This is the shell of a control console that stands in pesticide mist: front and flanks, 40 a year. Datum: middle of the front foot, y to the back, z up.

A hood of 1.5 mm sheet covers it. The hood's outer face runs up the front at y = 0 to z = 375, slopes back at 45 degrees to z = 575, then lies flat to y = 280. Foam strips 16 wide, squeezed to 2 mm, seal under it. M4 screws come through the hood at x ±243, z 346 in front, and at x ±249, 264 mm up the slope.

Floor and back are one separate sheet, 517 wide, its rear face at y = 276.5; mist must not get in where they meet. The right flank needs a service opening from y 31 to 231 and z 70 to 320. The left takes a 22 mm key switch at y 50, z 290.

Mist finds seams, so front and both flanks are one 1.5 mm DC01 sheet with bent front corners. The only long welds are to the back and floor. It is laser cut, bent, welded and powder coated.

The walls are 520 apart outside, which takes the 517 mm back between them. The front stands at y = 3.5: the hood's 1.5 mm skin plus 2 mm of foam. Along the slope and the top the flanks turn inward as 19 mm flanges, 3.5 mm under the hood's face, wide enough to seat the 16 mm strips. They also stiffen the flanks' open edges.

The front's top edge has no flange, so the hood must hold it. Squeezing 3 mm foam to 2 mm takes about 0.3 N per mm of strip. With screws only at x ±243, a few hundredths of a newton per mm would bow the bare edge back by the whole 1 mm, and its strip would not seal. So the front has three more nuts at z 346, x 0 and ±120, which leaves at most 123 mm between screws. The sheet's top 52 mm, taken as a beam hinged at the screws, then bows by 5 × 0.3 × 123⁴ / (384 × 210,000 × 14.6) = 0.3 mm, and the foam keeps about 0.7 mm of its squeeze. The hood's designer is asked for three 4.5 mm holes to match, each with an M4 screw through a 2 mm spacer.

The strips' seats must run round the corners too, since mist passes under foam that bridges a gap. Flanges that stopped well clear of the corners would leave 8 to 9 mm open at each end of the slope. So the slope's flange runs on to the front's top edge and to the top's flange. That leaves slits of at most 1.5 mm under the foam, and about 2.5 mm at the widest in the bends beside it. These, and the 1 mm slit between the top's flange and the back, are welded shut and dressed smooth before coating. The strips themselves stop short of each other, by about 12 mm round the front's top edge and 5 mm at the back. Their designer is asked to make each flank's strip longer by both, 17 mm in all, and to have it butted tight against the front's and the back's, so that the foam runs round the corners without a break.

Seven 5.4 mm holes take clinched M4 nuts, since 1.5 mm sheet holds too little of an M4 thread. The service opening has 8 mm corners, and the switch gets a 22.3 mm hole.

CAD program (build123d, mm):

```python
"""Console body. Front and both sides in one sheet."""

import math
from build123d import *

CONSOLE_W = 520
CONSOLE_H = 575
KNEE_Z = 375
CONSOLE_D = 280
CASE_T = 1.5
SEAT_W = 19
GASKET_GAP = 2
CONTROL_HOLE = 22.3
LIP_SCREW, FACE_SCREW = (243, 346), (249, 264)
LIP_MIDS_X = (-120, 0, 120)  # more screws between, or the foam bows the front's bare edge
DOOR_Y = (31, 231)
DOOR_Z = (70, 320)
MODE_AT = (50, 290)  # the key switch in the left wall, in reach from the front
CONSOLE_FRONT, CONSOLE_REAR = CASE_T + GASKET_GAP, CONSOLE_D - CASE_T - GASKET_GAP  # the walls stand a gasket inside the hood's lips
CLINCH = {4: (5.4, 7.9, 2), 6: (8.7, 11, 4)}  # shank, body, height
X, Y, Z = Vector(1, 0, 0), Vector(0, 1, 0), Vector(0, 0, 1)
BOTH, CUT, ON_BASE = (-1, 1), Mode.SUBTRACT, (Align.CENTER, Align.CENTER, Align.MIN)


def facing(origin, way, x_dir=None):
    """A place whose z axis points along way."""
    way = Vector(way).normalized()
    return Plane(origin, x_dir=x_dir or (X if abs(way.X) < 0.5 else Y), z_dir=way).location


def block(xs, ys, zs, mode=Mode.ADD):
    """A box between these limits; one number is a width about 0."""
    spans = [(-s / 2, s / 2) if isinstance(s, (int, float)) else s for s in (xs, ys, zs)]
    with Locations(tuple(sum(s) / 2 for s in spans)):
        Box(*(abs(b - a) for a, b in spans), mode=mode)


def boss(d, length, *starts, way=Z, mode=Mode.ADD):
    """A cylinder from each start, along way."""
    with Locations(*(facing(p, way) for p in starts or [(0, 0, 0)])):
        Cylinder(d / 2, length, align=ON_BASE, mode=mode)


def holes(d, depth, *starts, way=Z):
    boss(d, depth, *starts, way=way, mode=CUT)


def outline(points, plane=Plane.XY, radii=()):
    """A polygon on a plane; radii rounds its corners, in the order of the points."""
    with BuildSketch() as sketch:
        Polygon(*points, align=None)
        for point, r in zip(points, radii):
            if r:
                fillet(sketch.vertices().sort_by_distance((*point, 0))[0], r)
    face = sketch.face()
    return plane * (face if face.normal_at().Z > 0 else -face)


def slab(w, h, r, plane=Plane.XY, at=(0, 0)):
    """A rectangle with round corners on a plane."""
    with BuildSketch(plane) as sketch:
        with Locations(at):
            RectangleRounded(w, h, r)
    return sketch.sketch


def flange(a, b, out, down, t, leg, wider=0):
    """A square bend on the edge a-b of a sheet's outer face. leg: its depth, or its corners as (way from a, depth); wider closes a box's corners."""
    a, b, out, down = (Vector(v) for v in (a, b, out, down))
    length, along = (b - a).length, (b - a).normalized()
    if isinstance(leg, (int, float)):
        leg = [(-wider, 2 * t), (-wider, leg), (length + wider, leg), (length + wider, 2 * t)] if wider else [(0, leg), (length, leg)]
    ends = [] if wider else [(length, 2 * t), (0, 2 * t)]
    with BuildPart() as part:
        with BuildSketch(Plane(a + down * 2 * t, x_dir=out, z_dir=down.cross(out))):
            Circle(2 * t)
            Circle(t, mode=CUT)
            Rectangle(2 * t, 2 * t, align=Align.MIN, mode=Mode.INTERSECT)
        extrude(amount=length, dir=along)
        extrude(outline([*leg, *ends], Plane(a + out * t, x_dir=along, z_dir=along.cross(down))), amount=t, dir=out)
    return part.part


FACE = Plane((0, 0, KNEE_Z), x_dir=X, z_dir=(0, -1, 1))  # the console's sloped face, y running up it
SEAT_DROP, SEAT_SPAN, TOP_SEAT = CASE_T + GASKET_GAP, (2.75, 280), (202.8, 274)  # the flanges under the hood's gaskets
SEAT_REACH = 1.25  # the slope's flange runs on past its bend to the front and the top; the slits left are welded shut
DOOR_MID, DOOR_SIZE = (sum(DOOR_Y) / 2, sum(DOOR_Z) / 2), (DOOR_Y[1] - DOOR_Y[0], DOOR_Z[1] - DOOR_Z[0])

t, x, front = CASE_T, CONSOLE_W / 2 - 2 * CASE_T, CONSOLE_FRONT
edge = KNEE_Z - (SEAT_DROP + 2 * t) * math.sqrt(2)
top, back, front_top = CONSOLE_H - SEAT_DROP - 2 * t, CONSOLE_REAR - front, edge + front + 2 * t
with BuildPart() as part:
    block(2 * x, (front, front + t), (0, front_top))
    for s in BOTH:
        add(flange((s * x, front, 0), (s * x, front, front_top), X * s, Y, t, [(0, back), (top, back), (top, top - edge - front)]))
        a, b = (FACE.from_local_coords((s * CONSOLE_W / 2, v, -SEAT_DROP - 2 * t)) for v in SEAT_SPAN)
        add(flange(a, b, FACE.z_dir, X * -s, t, SEAT_W, wider=SEAT_REACH))
        add(flange(*((s * CONSOLE_W / 2, y, top) for y in TOP_SEAT), Z, X * -s, t, SEAT_W))
        holes(CLINCH[4][0], t, FACE.from_local_coords((s * FACE_SCREW[0], FACE_SCREW[1], -SEAT_DROP)), way=-FACE.z_dir)
        holes(CLINCH[4][0], t, (s * LIP_SCREW[0], front, LIP_SCREW[1]), way=Y)
    holes(CLINCH[4][0], t, *((u, front, LIP_SCREW[1]) for u in LIP_MIDS_X), way=Y)
    extrude(slab(*DOOR_SIZE, 8, Plane.YZ.offset(CONSOLE_W / 2), DOOR_MID), amount=-t, mode=CUT)
    holes(CONTROL_HOLE, t, (-CONSOLE_W / 2, *MODE_AT), way=X)

result = part.part
```
